A small robot car runs on classroom floors, carpet and gritty paving, and needs grip on all of them. Its tyres hold no air.

Sizes from the wheel's middle plane, in mm:

- Outside diameter over the tread: 85, to match wheels already in use.
- Rim: a seat 55.5 in diameter and 31.9 wide, between lips 60 in diameter and 2.3 thick; 36.5 wide overall. The tyre is glued to it.
- A foam ring, 26.5 wide, sits on the rim's seat inside the tyre. It is shaped to suit the tyre and carries the tread.
- A fixed bracket stands 20.2 inboard.
- Load 18 N, up to 350 rpm, with scrubbing in tight turns.
- 8,000 a year.

Foam carries the tread, so the tyre can be a thin skin: a 2 mm wall in natural rubber, which grips well and stretches over the rim. At 37.5 mm wide it covers the rim and stays 1.4 mm off the bracket.

The tread is a band of a sphere, 79 mm in diameter at the crown, with R3 shoulders. On it stand 200 spikes, 3 mm high, which bring it to 85 mm. They lie in ten rings of twenty, each ring half a pitch on from the last, so the gaps in one are covered by the next. They taper from 3.2 mm at the tread to 1.3 mm at the tip, which helps them leave the mould.

Inside, two beads 2.5 mm wide sit against the rim's lips, with steps that take the lips and 0.05 mm for glue. Four mould segments draw outward from the tread, two plates form the sides, and the tyre is stripped off its core. A low rib runs round the middle.

CAD program (CadQuery, mm):

```python
"""Tyre."""

from math import sqrt
import cadquery as cq

TYRE_D = 85  # over the spikes
RIM_W, LIP_D, BEAD_D, RIM_WALL = 36.5, 60, 55.5, 1.6
RIM_STEP_H = 0.7
ROOT_FILLET = 0.4
LIP_H = RIM_STEP_H + RIM_WALL  # thickness of each of the rim's lips
TYRE_W, CROWN_D, SHOULDER_R, TYRE_WALL = 37.5, 79, 3, 2  # the tread is a band of a sphere
SEAM_W, SEAM_H = 0.8, 0.4
SPIKE_RINGS, SPIKES_A_RING, SPIKE_ROOT_D, SPIKE_TIP_D = 10, 20, 3.4, 1.3
SPIKE_LEAN, SPIKE_ROW = 4.6, 180 / SPIKES_A_RING  # degrees from ring to ring, and from row to row
SPIKE_H = (TYRE_D - CROWN_D) / 2
BEAD_W, GLUE_GAP = 2.5, 0.05


def tyre_body(inset):
    """The tyre's outer shape, or one that lies so far inside it, solid to the axis."""
    side, crown, r = TYRE_W / 2 - inset, CROWN_D / 2 - inset, SHOULDER_R - inset
    # centre of the shoulder's arc, and the point where it meets the crown
    x, z = sqrt((crown - r) ** 2 - (side - r) ** 2), side - r
    edge_x, edge_z = x * crown / (crown - r), z * crown / (crown - r)
    return (
        cq.Workplane("XZ")
        .moveTo(0, -side)
        .lineTo(x, -side)
        .tangentArcPoint((edge_x, -edge_z), relative=False)
        .threePointArc((crown, 0), (edge_x, edge_z))
        .tangentArcPoint((x, side), relative=False)
        .lineTo(0, side)
        .close()
        .revolve(360, (0, 0), (0, 1))
    )


bead_out = RIM_W / 2 - LIP_H
bead_in = bead_out - BEAD_W

# The room inside the tyre, and between its beads
room = tyre_body(TYRE_WALL)
for way in (-1, 1):
    room = room.cut(
        cq.Workplane("XY", origin=(0, 0, way * bead_in))
        .circle(LIP_D / 2 + TYRE_WALL)
        .extrude(way * TYRE_W)
    )

rib = cq.Workplane("XY").circle(CROWN_D / 2 + SEAM_H).extrude(SEAM_W / 2, both=True)  # rib round the middle
bore = cq.Workplane("XY").circle(BEAD_D / 2 + GLUE_GAP).extrude(TYRE_W, both=True)
tyre = tyre_body(0).union(rib).cut(room).cut(bore)
for way in (-1, 1):  # steps that take the rim's lips
    tyre = tyre.cut(
        cq.Workplane("XY", origin=(0, 0, way * bead_out))
        .circle(LIP_D / 2 + GLUE_GAP)
        .extrude(way * TYRE_W / 2)
    )
tyre = (
    tyre.edges("%CIRCLE")
    .filter(lambda e: abs(abs(e.Center().z) - bead_out) < 0.01 and e.radius() < LIP_D / 2)
    .fillet(ROOT_FILLET)
)

sunk = 0.4
cone = cq.Solid.makeCone(
    SPIKE_ROOT_D / 2, SPIKE_TIP_D / 2, SPIKE_H + sunk, pnt=cq.Vector(0, 0, CROWN_D / 2 - sunk)
)
spikes = []
for ring in range(SPIKE_RINGS):  # every other ring stands half a pitch on
    spike = cone.rotate(
        cq.Vector(0, 0, 0), cq.Vector(0, 1, 0), 90 - (ring - (SPIKE_RINGS - 1) / 2) * SPIKE_LEAN
    )
    spikes += [
        spike.rotate(cq.Vector(0, 0, 0), cq.Vector(0, 0, 1), (2 * k + ring % 2 + 0.5) * SPIKE_ROW)
        for k in range(SPIKES_A_RING)
    ]

result = tyre.union(cq.Workplane("XY").newObject(spikes))
```
